The suction tube of a dredging robot tilts on a 35 mm pin at the end of its arm. I need the hub that turns on that pin. The arm's two cheeks are 72 apart inside.

Two flanged bronze bushes go into the hub, one from each end: 50 outside, 30 long, with flanges 3 thick, and they want 0.5 of play against each cheek. Grease comes out of the pin midway between them. The hub is welded into two 12 mm steel plates whose outer faces are flush with its ends. When the tilt cylinder stalls, the pin carries 33 kN. It works in silt and brackish water; 12 a year.

Length follows from the gap: 72, less two flanges of 3 and two plays of 0.5, leaves 65. The bushes fill 60 of that, and the 5 between them is the chamber from which grease reaches both.

The outside is 65, so 7.5 mm of wall stands round the 50 mm bore. That backs a pressed bush firmly and gives the weld to the plates something to bite on. The pin's 33 kN over 35 × 60 mm is 16 MPa on the bronze.

It is turned from tube of S355, the same steel as the plates, which saves drilling out a solid bar. Welding would pull a finished bore out of round, so the bore is brought to size only once the hub sits in its plates. Chamfers of 1 mm at both ends lead the bushes in.

The part in CadQuery (millimetres):

```python
"""Tilt boss."""

import cadquery as cq

STICK_WIDTH = 92
PLATE_T = 10
BOSS_D = 70
PIN_D = 35
END_PLAY = 0.5
BUSH_WALL = 7.5
BUSH_FLANGE = 3
BOSS_ROOM = 2 * (BUSH_FLANGE + END_PLAY)
LADDER_SPAN = STICK_WIDTH - 2 * PLATE_T - BOSS_ROOM


def turned(*profile):
    """A body of revolution about z, from (diameter, z) corners."""
    return (
        cq.Workplane("XZ")
        .polyline([(d / 2, z) for d, z in profile])
        .close()
        .revolve(360, (0, 0, 0), (0, 1, 0))
    )


outside = BOSS_D - 5
length = LADDER_SPAN
pin = PIN_D

bore, half = pin + 2 * BUSH_WALL, length / 2
end = [(outside, half - 1), (outside - 2, half), (bore + 2, half), (bore, half - 1)]

result = turned(*end, *[(d, -z) for d, z in reversed(end)])
```
